Behind the thin front sheet of a foam-filled freezer cabinet, something must hold the screws of the upper door hinge in the right corner and of the lock's striker in the left one. From centre line and floor, the hinge has M5 screws at (250, 809), (284, 809) and (266, 786), and the striker one at (−212, 804); a cover on the left snaps in with 6 mm pegs at (−243, 797) and (−266, 797). The front is 0.6 mm steel, with the side wall's flange meeting the top's at ±273.4 mm; other sheets limit the room at 297 mm out and 818 mm up, and a pipe at 760 mm. Pressing 100 N on the open door's edge pulls the hinge with 100 × 578 / 736 = 79 N besides the door's weight, and forcing the locked door pulls the striker with an estimated 550 N; 4,000 a year.

Sheet of 0.6 mm can't hold a thread, so the screws get a tapped plate behind it. I make it from 5 mm S235, laser-cut flat, tapped M5 and zinc-plated.

The striker's 550 N makes the worst load on one thread. The lock's cam catches the striker's head on its lower side only, up to 8.5 mm off the screw's axis, and pries it over the edge of its foot, 4.25 mm in radius. So the screw pulls with up to 550 × (8.5 + 4.25) / 4.25 = 1,650 N. Over 5 mm of engagement that is 1,650 / (π × 5 × 5) = 21 MPa before allowing for the gaps between threads, which is little for steel. The pull draws the plate against the back of the front sheet, so it doesn't rely on the foam's bond.

At 99 × 40 mm the plate reaches across the joint between side wall and top, and the hinge screws clamp both to it.

Every plate has all four threads and both 6 mm peg holes. The holes go straight through, so turning the plate round makes it fit the other corner. One part then serves hinge and striker. During foaming, pins in the peg holes keep it in place. Soft pads, 4.4 mm thick and stuck over all six holes at the back, keep the foam out of the threads and leave room for the screws' ends and the pegs' barbs.

The model, in build123d:

```python
"""Hinge plate. Tapped plate in the foam, for the upper hinge or the striker"""

from math import radians, tan
from build123d import *

HEIGHT = 819
SILL = 12
SNAP_D = 6
LOCK_X = 212
LOCK_Z = 785
LOWER_Z, LOWER_XS = 22, (235.5, 259.5, 284)
UPPER_Z = HEIGHT + SILL - LOWER_Z
UPPER_SCREWS = [(250, UPPER_Z), (LOWER_XS[2], UPPER_Z), (266, 786)]
PLATE_X, PLATE_Z, PLATE_T, PLATE_PEGS = (195, 294), (776, 816), 5, [(243, 797), (266, 797)]
STRIKER_Z = LOCK_Z + 19
X, Y, Z = Vector(1, 0, 0), Vector(0, 1, 0), Vector(0, 0, 1)
CUT = Mode.SUBTRACT


def span(half, middle=0):
    return middle - half, middle + half


def facing(at, way):
    """A place whose z axis points the given way."""
    return Plane(at, x_dir=Y if abs(way.X) > 0.5 else X, z_dir=way).location


def block(x, y, z, along="z", r=0, taper=0, mode=Mode.ADD):
    """A rectangle, extruded from the first limit of one axis to the second."""
    k = "xyz".index(along)
    (start, end), u, v = ((x, y, z) * 2)[k:k + 3]
    n, a, b = ((X, Y, Z) * 2)[k:k + 3]
    plane = Plane(n * start + a * sum(u) / 2 + b * sum(v) / 2, x_dir=a, z_dir=n * (end - start))
    with BuildPart() as pad:
        with BuildSketch(plane):
            size = abs(u[1] - u[0]), abs(v[1] - v[0])
            RectangleRounded(*size, r) if r else Rectangle(*size)
        extrude(amount=abs(end - start))
        if taper:
            draft(pad.faces().filter_by(plane, reverse=True), plane, taper)
    add(pad.part, mode=mode)


def rods(places, way, d, length, taper=0, mode=Mode.ADD):
    seat = (Align.CENTER, Align.CENTER, Align.MIN)
    with Locations([facing(at, way) for at in places]):
        if taper:
            Cone(d / 2, d / 2 - length * tan(radians(taper)), length, align=seat, mode=mode)
        else:
            Cylinder(d / 2, length, align=seat, mode=mode)


def holes(places, way, d, length, taper=0):
    rods(places, way, d, length, taper, CUT)


def on_y(y, places):
    return [(x, y, z) for x, z in places]


PLATE_HOLES = [*UPPER_SCREWS, (LOCK_X, STRIKER_Z)]

with BuildPart() as plate:
    block(PLATE_X, span(PLATE_T / 2), PLATE_Z, "y", r=2)
    holes(on_y(-PLATE_T / 2, PLATE_HOLES), Y, 5, PLATE_T)
    holes(on_y(-PLATE_T / 2, PLATE_PEGS), Y, SNAP_D, PLATE_T)

result = plate.part
```
